Motor leads pass from a connector block into the motor's frame, and the joint between the two must keep out coolant to IP67.

- The opening in the block is 40 × 51 mm, with 5 mm corner radii.
- Round it the block has a recess, 47 × 58 mm with 8.5 mm corners and 0.8 mm deep. Outside the recess, block and frame meet metal to metal, and four M6 screws hold them.
- The frame's side is milled flat, with a 36 × 12 mm window inside the opening.
- Coolant and oil outside; the frame reaches about 100 °C.
- The seal should go in dry, and come out when the block is taken off.
- One per motor, 3000 a year.

Metal contact sets the closed height at 0.8 mm, so the squeeze depends only on the sheet and the recess's depth. At 1 mm it is 20 %, enough for a soft flat gasket, and no fitter can overtighten it. Common 1 mm sheet may run 0.2 mm thin, though; then nothing is squeezed, and the joint leaks. So the sheet must be ordered to 1 ± 0.1 mm. The recess needs a limit too: at the general ± 0.1 mm it may be 0.9 mm deep, and a 0.9 mm sheet is not squeezed in it. Milled 0.75 to 0.8 mm deep, it keeps the squeeze between 11 and 32 %.

NBR resists oil and coolant. The frame's 100 °C is as much as an ordinary grade bears for long before it hardens and stays flat, so the sheet must be a peroxide-cured grade, good for about 120 °C. The ring is cut from sheet on a steel-rule die, which costs little and suits a plain flat outline.

The inner edge follows the 40 × 51 mm opening, so no rubber hangs into the leads' way. The land is 3 mm wide all round, which makes the outside 46 × 57 mm with 8 mm corners. That leaves 0.5 mm to the recess's wall: rubber keeps its volume, and what is pressed out of the thickness has to go sideways. The ring is symmetrical, so either face may lie up.

The part in CadQuery (millimetres):

```python
"""Block gasket."""

import cadquery as cq

GASKET = 1
DUCT_W = 40
DUCT_FRONT = 18
DUCT_BACK = -33
DUCT_MIDDLE, DUCT_R = (DUCT_FRONT + DUCT_BACK) / 2, 5
GASKET_LAND = 3


def duct_block(wider=0):
    return (
        cq.Workplane("XY")
        .center(0, DUCT_MIDDLE)
        .rect(DUCT_W + 2 * wider, DUCT_FRONT - DUCT_BACK + 2 * wider)
        .extrude(GASKET)
        .edges("|Z")
        .fillet(DUCT_R + wider)
    )


result = duct_block(GASKET_LAND).cut(duct_block())
```
